- Friction face of a disc brake pad.
- Datum: piston axis, x = z = 0. The disc's centre is at z = -78.5, its radius 90 mm.
- Backing: copper-plated steel, 3.42 mm thick, flat from z = -13.5 to 13 at the middle. It has two 8 mm through holes at x = ±7.5, z = 0.
- At least 3 mm must be usable before the pad is changed.
- Pressed on the disc with 8.16 kN and dragged with 3.26 kN along x, in either direction.
- A friction of 0.4 is wanted, hot or wet.
- 60,000 a year, two per caliper.

The outline follows the disc: a curved top edge stays just inside the 90 mm rim, so no unworn lip forms beyond it. At 53 mm across, the face has about 1,100 mm², which gives 7.4 MPa under full clamp. That is high for resin-bonded material, so the lining is sintered friction bronze with iron, graphite and silica. It also bonds straight to the copper of the backing in the furnace.

The bond carries 3,260 / 1,100 = 3 MPa of shear. Two pegs, 7.8 mm in diameter and 2 mm high, sit in the backing's holes. They locate the lining for bonding and key it against the drag. They end 1.4 mm short of the back, clear of whatever presses there.

The thickness is 4.5 mm: 3.8 mm to wear and 0.7 mm left over the steel.

Straight sides and an even thickness suit pressing from powder. The pegs have punches of their own.

The part in OpenSCAD (millimetres):

```openscad
/*
Lining. Sintered friction bronze (with iron, graphite and silica), bonded to the copper on its plate in the furnace, and keyed into two holes.

Here y is the z of the brief; z runs from the back of the plate (z = 0) toward the disc.
*/

$fn = 96;

PLATE_T = 3.42;
KEY_D = 8;
KEY_H = 2;
KEY_XS = [-7.5, 7.5];
LINING_T = 4.5;  // 3.8 of it is usable
LINING_X = 27;
LINING_FOOT = -12;

LINING_CORNERS = [
    [LINING_X - 3, LINING_FOOT],
    [LINING_X, 6],
    [0, 15.5],
    [-LINING_X, 6],
    [3 - LINING_X, LINING_FOOT],
];
CORNER_RADII = [5, 5, 68, 5, 5];
ARC_STEPS = 32;
PEG_D = KEY_D - 0.2;
eps = 0.01;

function unit(v) = v / norm(v);

// Points of the arc that rounds corner p between its neighbours a and b, counterclockwise.
function fillet_arc(a, p, b, r) =
    let (
        u = unit(a - p),
        v = unit(b - p),
        half = acos(u * v) / 2,
        centre = p + unit(u + v) * r / sin(half),
        start = atan2(p.y - a.y, p.x - a.x) - 90,
        sweep = 180 - 2 * half
    )
    [for (i = [0 : ARC_STEPS])
        let (t = start + sweep * i / ARC_STEPS)
        centre + r * [cos(t), sin(t)]];

module outline() {
    n = len(LINING_CORNERS);
    polygon([
        for (i = [0 : n - 1])
            each fillet_arc(
                LINING_CORNERS[(i + n - 1) % n],
                LINING_CORNERS[i],
                LINING_CORNERS[(i + 1) % n],
                CORNER_RADII[i]
            )
    ]);
}

module lining() {
    translate([0, 0, PLATE_T])
        linear_extrude(height = LINING_T)
            outline();
}

module pegs() {
    for (x = KEY_XS)
        translate([x, 0, PLATE_T - KEY_H])
            cylinder(d = PEG_D, h = KEY_H + eps);
}

union() {
    lining();
    pegs();
}
```
